- Holds a cold block down on its thermoelectric module and carries a solenoid that taps the sample.
- Datum: heat sink's top, on the block's axis; y to the rear.
- Module and block foot: 30 square, to 8 high. Stem: 13 across, to 26. Leads leave toward +x at y = ±12.5 and 10.
- Foam ring round the stem: 21.8 across, 10 high, on the foot.
- O-ring 24 × 2.5 on the foot: squeeze it by about a fifth; it pushes back with some 540 N.
- Sink: M3 threads at (±13, ±20); 3 mm dowels, 4 proud, at (-6, -20) and (6, 20).
- Solenoid from the rear: nose M8 × 1, 6 long, seated at y = 24.5, 13 high; its 2 mm pin reaches the stem.
- Neighbouring tubes, 8 across, hang at (±26, -4) down to 8 high. A disc passes at 29.
- Block -10 °C, sink 57 °C; dew.
- 400 a year.

It bridges a hot sink and a cold block, so it must insulate and still hold 540 N. Acetal does both and takes up little water. I mill it from the underside first, where pockets and dowel holes share a set-up, then from above, and last from the rear, for the solenoid's bore and the pin's passage.

The body is 38 wide, 49 long and 20 high, which leaves 3 mm to the neighbouring tubes. Only a nose, 20 across, goes on to 26 round the stem.

The pocket for module and foot is 31.5 square, so the warm casing doesn't touch the cold foot. It opens toward +x as a window for the leads, to be potted. The O-ring's seat lies 1.95 above the foot: a squeeze of 22%. Each of the four screws takes about 135 N, with its head sunk 5 mm.

The solenoid's fine thread would wear in plastic, so a 10 by 6 bore takes a brass insert. A little over 2 mm is left to the O-ring's seat. The pin has a 3 mm passage.

CAD program (build123d, mm):

```python
"""Casing. Stands on the heat sink, holds block and module down through the O-ring, and carries the solenoid."""

from build123d import *

def grid(dx, dy, x=0, y=0):
    return [(x + i * dx / 2, y + k * dy / 2) for k in (-1, 1) for i in (-1, 1)]


DOWEL_D = 3
TEC_W, TEC_T, BLOCK_FOOT, BLOCK_D, BLOCK_TOP = 30, 4, 4, 13, 26
CASING = (38, 49, 20)
CASING_SCREWS = grid(26, 40)
NOSE_D = 20
FOAM_D = 22
FOAM_ROOM = 9
CASING_DOWELS = [(-6, -20), (6, 20)]
BLOCK_SEAT, BLOCK_PLAY, RING_D, RING_CORD, RING_ROOM = TEC_T + BLOCK_FOOT, 0.3, 24, 2.5, 1.95  # the O-ring, 90 Shore A, is squeezed by 22%, and presses the block on the module with about 0.6 MPa
STRIKE_Z = 13
PIN_HOLE = 3
BUSH_D = 10
BUSH_L = 6
SLIP = 0.03  # by which the holes that slip over the dowels are over size
UP = (Align.CENTER, Align.CENTER, Align.MIN)
DOWN = (Align.CENTER, Align.CENTER, Align.MAX)
CUT = Mode.SUBTRACT
FLIP = Rot(180, 0, 0)


def turned(*profile):
    """A solid of revolution about z through (radius, z) points."""
    with BuildPart() as part:
        with BuildSketch(Plane.XZ):
            Polygon(*profile, align=None)
        revolve(axis=Axis.Z)
    return part.part


def blind(d, depth):
    """A drilled hole down from z = 0, with the drill's point."""
    return turned((0, 0), (0, -depth - 0.3 * d), (d / 2, -depth), (d / 2, 0))


def casing_pocket():
    with BuildSketch() as pocket:
        RectangleRounded(TEC_W + 1.5, TEC_W + 1.5, 1.6)  # the gap keeps the warm casing off the cold foot
        Rectangle(CASING[0] / 2 + 3, TEC_W + 1.5, align=(Align.MIN, Align.CENTER))  # way out for the leads at the module's two corners
    return pocket.sketch


with BuildPart() as part:
    with BuildSketch():
        RectangleRounded(*CASING[:2], 2)
    extrude(amount=CASING[2])
    Cylinder(NOSE_D / 2, BLOCK_TOP, align=UP)
    extrude(casing_pocket(), amount=BLOCK_SEAT + BLOCK_PLAY, mode=CUT)
    Cylinder(RING_D / 2 + RING_CORD + 0.3, BLOCK_SEAT + RING_ROOM, align=UP, mode=CUT)
    Cylinder(FOAM_D / 2, BLOCK_SEAT + FOAM_ROOM, align=UP, mode=CUT)
    Hole(BLOCK_D / 2 + 0.05)
    with Locations(*[(x, y, CASING[2]) for x, y in CASING_SCREWS]):
        CounterBoreHole(1.7, 3, 5)
    with Locations(*[Pos(x, y) * FLIP for x, y in CASING_DOWELS]):
        add(blind(DOWEL_D + SLIP, 5), mode=CUT)
    with Locations(Pos(0, CASING[1] / 2, STRIKE_Z) * Rot(-90, 0, 0)):
        add(blind(BUSH_D, BUSH_L), mode=CUT)
        Cylinder(PIN_HOLE / 2, CASING[1] / 2, align=DOWN, mode=CUT)

result = part.part
```
